Toothed belts in this machine are cut from open lengths; both ends of each meet at a clamp on the moving part. This plate is the clamp's lower half.

- Belt: 6 wide, 2 pitch, rounded teeth about 0.75 high, pointing at this plate. The two ends butt at the middle.
- Upper half: a block 28 long, with a recess 7 wide and 0.5 deep for the belt's back, which is 0.65 thick.
- Two M3 screws come down through the block, 20 apart, on a line 8 to one side of the belt's centre. There is no room for loose nuts.
- The return strand passes 12 below the block.
- Pull up to 47 N, either way.
- Three per machine, 3,600 a year.

Friction alone would let a belt end creep, so the plate holds the teeth. Fourteen grooves at 2 mm pitch, 1.19 mm wide and 0.8 mm deep, take seven teeth of each end. At 47 N that is under 7 N a tooth. The block's recess is 0.15 mm shallower than the belt's back, so tightening the screws also squeezes the belt into the grooves.

The plate is 3.04 mm DC01 steel, 30 x 17 mm, laser cut. That thickness gives the M3 screws six turns of thread in the plate itself, which does away with nuts, and leaves 9 mm to the return strand. The grooves are milled afterwards, because a laser would cut right through. They run out at the near edge and stop short of the tapped holes on the other side. Tumbling takes off the burrs that would cut the belt, and zinc keeps rust away.

CAD program (OpenSCAD, mm):

```openscad
// Clamp plate.

$fn = 96;

T_HEAVY = 3.04;
// for the GT2 teeth in a clamp
BELT_PITCH = 2;
GROOVE_W = 1.191;
GROOVE_DEPTH = 0.8;
GROOVES = 14;
CLAMP_L = 28;
CLAMP_OFF = 8;
SPACER_HOLES = 20;
REBATE = 3.5;

eps = 0.01;

module clamp_blank() {
    translate([0, 0, -T_HEAVY])
        linear_extrude(T_HEAVY)
            difference() {
                translate([0, -5])
                    offset(r = 2) offset(delta = -2)
                        square([CLAMP_L + 2, 17], center = true);
                for (x = [-SPACER_HOLES / 2, SPACER_HOLES / 2])
                    translate([x, -CLAMP_OFF])
                        circle(d = 3);
            }
}

// round at the inner end, open at the plate's edge
module groove() {
    translate([0, 0, -GROOVE_DEPTH])
        linear_extrude(GROOVE_DEPTH + eps)
            hull()
                for (y = [-REBATE, REBATE + eps])
                    translate([0, y])
                        circle(d = GROOVE_W);
}

module plate() {
    difference() {
        clamp_blank();
        for (i = [0 : GROOVES - 1])
            translate([(i - (GROOVES - 1) / 2) * BELT_PITCH, 0, 0])
                groove();
    }
}

plate();
```
